Two of these cams go into each limit switch box, 12,000 a year in all; each presses one microswitch at one end of a 90 degree turn. Measure from the shaft's axis and from the clip on which the cam rests. The shaft has a spline of 45 teeth, module 0.3, from 0.5 to 2.5 mm above the clip, and a 10 mm neck beyond. A spring, 17.6 mm outside, pushes the cam onto the clip with about 6 N and must stay centred. The switch is free while its roller touches at 10 mm from the axis, and fully pressed at 12.2 mm. A fitter must be able to reset the cam by hand, without tools, in steps of 5 degrees or less. The box is dry inside and sees -10 to 50 °C.

One tooth of a 45-tooth spline is 8 degrees, too coarse for the steps asked. I give the cam two opposite lobes. As 45 is odd, the second lobe falls half a tooth from the first, and using either one gives steps of 4 degrees.

The heel is 10 mm in radius and the lobes 12.2 mm, joined by straight flanks that lift the roller smoothly. Each crest is 16 degrees wide.

The cam is 3 mm thick. Pushed 2.5 mm against the spring, it clears the spline and can be turned by hand. A rim 1.2 mm high forms a cup of 17.8 mm bore that keeps the spring centred.

At 12,000 a year a mould pays, and it forms the fine teeth at no extra work. Polycarbonate is stiff and tough enough for them.

CAD program (CadQuery, mm):

```python
"""Switch cam. It is set by pushing it off its spline against the spring, and turning either lobe to the roller."""

from math import acos, cos, degrees, pi, radians, sin, tan
import cadquery as cq


def polar(r, angle):
    return r * cos(radians(angle)), r * sin(radians(angle))


PRESSURE_ANGLE = 20
SPLINE = 0.3, 45, 0.04  # module, teeth, backlash
SWITCH_CAM_T, CAM_BASE_R, CAM_LOBE_R, DWELL = 3, 10, 12.2, 8
RAMP = degrees(acos(CAM_BASE_R / CAM_LOBE_R))
CAM_SPRING_OUTER = 17.6
CUP_H, CUP_DRAFT = 1.2, 2


def involute(gear, clearance=0):
    """The outline of a gear or spline, with a tooth on +X."""
    module, teeth, backlash = gear
    pitch_r, alpha = module * teeth / 2, radians(PRESSURE_ANGLE)
    base, root, tip = pitch_r * cos(alpha), pitch_r - 1.25 * module + clearance, pitch_r + module + clearance
    half = (module * pi / 2 - backlash + 2 * clearance) / (2 * pitch_r) + tan(alpha) - alpha
    radii = [root + (tip - root) * k / 4 for k in range(5)]
    flank = [(r, degrees(half - tan(acos(base / r)) + acos(base / r))) for r in radii]
    foot, crest, step = flank[0][1], flank[-1][1], 360 / teeth
    shape = cq.Workplane("XY").moveTo(*polar(root, -foot))
    for at in (k * step for k in range(teeth)):
        shape = (
            shape.spline([polar(r, at - a) for r, a in flank[1:]], includeCurrent=True)
            .threePointArc(polar(tip, at), polar(tip, at + crest))
            .spline([polar(r, at + a) for r, a in flank[-2::-1]], includeCurrent=True)
            .threePointArc(polar(root, at + step / 2), polar(root, at + step - foot))
        )
    return shape.close()


cam = cq.Workplane("XY").moveTo(*polar(CAM_LOBE_R, -DWELL))
for at in (0, 180):
    cam = (
        cam.threePointArc(polar(CAM_LOBE_R, at), polar(CAM_LOBE_R, at + DWELL))
        .lineTo(*polar(CAM_BASE_R, at + DWELL + RAMP))
        .threePointArc(polar(CAM_BASE_R, at + 90), polar(CAM_BASE_R, at + 180 - DWELL - RAMP))
        .lineTo(*polar(CAM_LOBE_R, at + 180 - DWELL))
    )
cam = cam.close().extrude(SWITCH_CAM_T)
cam = cam.cut(involute(SPLINE, 0.03).extrude(SWITCH_CAM_T))

# the spring's cup
cup_r = (CAM_SPRING_OUTER + 0.2) / 2
lean = CUP_H * tan(radians(CUP_DRAFT))
cup = (
    cq.Workplane("XZ")
    .polyline([
        (cup_r, SWITCH_CAM_T),
        (CAM_BASE_R, SWITCH_CAM_T),
        (CAM_BASE_R - lean, SWITCH_CAM_T + CUP_H),
        (cup_r + lean, SWITCH_CAM_T + CUP_H),
    ])
    .close()
    .revolve(360, (0, 0, 0), (0, 1, 0))
)

result = cam.union(cup)
```
